We need a base for a soccer robot's head, two a year. It sits on the neck and carries a camera and two rounded covers.

Datum: the middle of the neck's top, x to the side. The neck ends in two flat flanges with holes at x = ±38, y = ±6, and screws come up through them into the covers at the same points. The camera stands in the middle: 35.6 mm wide, 44 mm deep, 54 mm high, with two M3 threads in its base, 20 mm apart along x. The covers reach from x = 18 to 61 on each side and are 46 mm deep and 56 mm high. Their outer edges are rounded to 20 mm, at the top and at the bottom.

The whole head and neck weigh about 0.3 kg. People carry and bump the robot, so shield the lower part of the covers' outer sides. Its edges are within reach of hands, and it should be dark.

A light head asks for little strength, but the base must be flat for the camera and turn up at both sides. That is one strip of sheet with two bends, so I laser-cut it from 1.9 mm 5052, which bends without cracking, and anodise it black.

The strip is 26 mm deep: enough for the hole pairs 12 mm apart, with 7 mm from hole centre to edge. The four 3.4 mm holes let the neck's screws pass straight into the covers, so one set of screws holds neck, base and covers. Two more holes take the camera's screws from below.

The cheeks stand 28 mm high, half the covers' height. Their inner faces are at x = ±62.1, which leaves 1.1 mm to the covers, and a sideways bump meets metal first. Their upper corners are rounded to 12 mm for the hands. That rounds only the outline: the laser leaves the edges themselves sharp. So I tumble the blank until all its edges are broken by about 0.3 mm, before it is bent and anodised; the program draws them square. Overall the part is 128 mm wide.

The part in FreeCAD (millimetres):

```python
"""Head cradle."""

import math
import FreeCAD as App
import Part
from FreeCAD import Vector

SHEET = 1.9
CLEARANCE = {2: 2.4, 2.5: 2.9, 3: 3.4, 4: 4.5, 5: 5.5}
HEAD_W, HEAD_CRADLE_DEPTH, HEAD_CRADLE_H, HEAD_SCREWS = 128, 26, 28, (76, 12)
CAMERA_SCREWS = 20
SIDES = {-1: "right", 1: "left"}


def corners(w, h, at=(0, 0)):
    return [(at[0] + i * w / 2, at[1] + j * h / 2) for j in (-1, 1) for i in (-1, 1)]


HEAD_COVERS = corners(*HEAD_SCREWS)
HEAD_CAMERA = [(side * CAMERA_SCREWS / 2, 0) for side in SIDES]

# Edges are drawn square; the flat blank is tumbled, which breaks them all by about 0.3 mm.
half = HEAD_W / 2 - 2 * SHEET
front = -HEAD_CRADLE_DEPTH / 2


def line(x1, z1, x2, z2):
    return Part.LineSegment(Vector(x1, front, z1), Vector(x2, front, z2)).toShape()


def bend(side, r):
    """One face of a bend, from the base up to the flange."""
    k = r * math.sqrt(0.5)
    return Part.Arc(
        Vector(side * half, front, 2 * SHEET - r),
        Vector(side * (half + k), front, 2 * SHEET - k),
        Vector(side * (half + r), front, 2 * SHEET),
    ).toShape()


outer = HEAD_W / 2
inner = outer - SHEET
profile = Part.Wire([
    line(-half, 0, half, 0),
    bend(1, 2 * SHEET),
    line(outer, 2 * SHEET, outer, HEAD_CRADLE_H),
    line(outer, HEAD_CRADLE_H, inner, HEAD_CRADLE_H),
    line(inner, HEAD_CRADLE_H, inner, 2 * SHEET),
    bend(1, SHEET),
    line(half, SHEET, -half, SHEET),
    bend(-1, SHEET),
    line(-inner, 2 * SHEET, -inner, HEAD_CRADLE_H),
    line(-inner, HEAD_CRADLE_H, -outer, HEAD_CRADLE_H),
    line(-outer, HEAD_CRADLE_H, -outer, 2 * SHEET),
    bend(-1, 2 * SHEET),
])
part = Part.Face(profile).extrude(Vector(0, HEAD_CRADLE_DEPTH, 0))

# Upper corners of the flanges
part = part.makeFillet(12, [
    e for e in part.Edges
    if abs(e.CenterOfMass.z - HEAD_CRADLE_H) < 0.01
    and abs(abs(e.CenterOfMass.y) - HEAD_CRADLE_DEPTH / 2) < 0.01
])

# Cover screws and camera screws
holes = [
    Part.makeCylinder(CLEARANCE[3] / 2, SHEET + 1, Vector(x, y, -0.5))
    for x, y in HEAD_COVERS + HEAD_CAMERA
]
result = part.cut(holes)
Part.show(result)
```
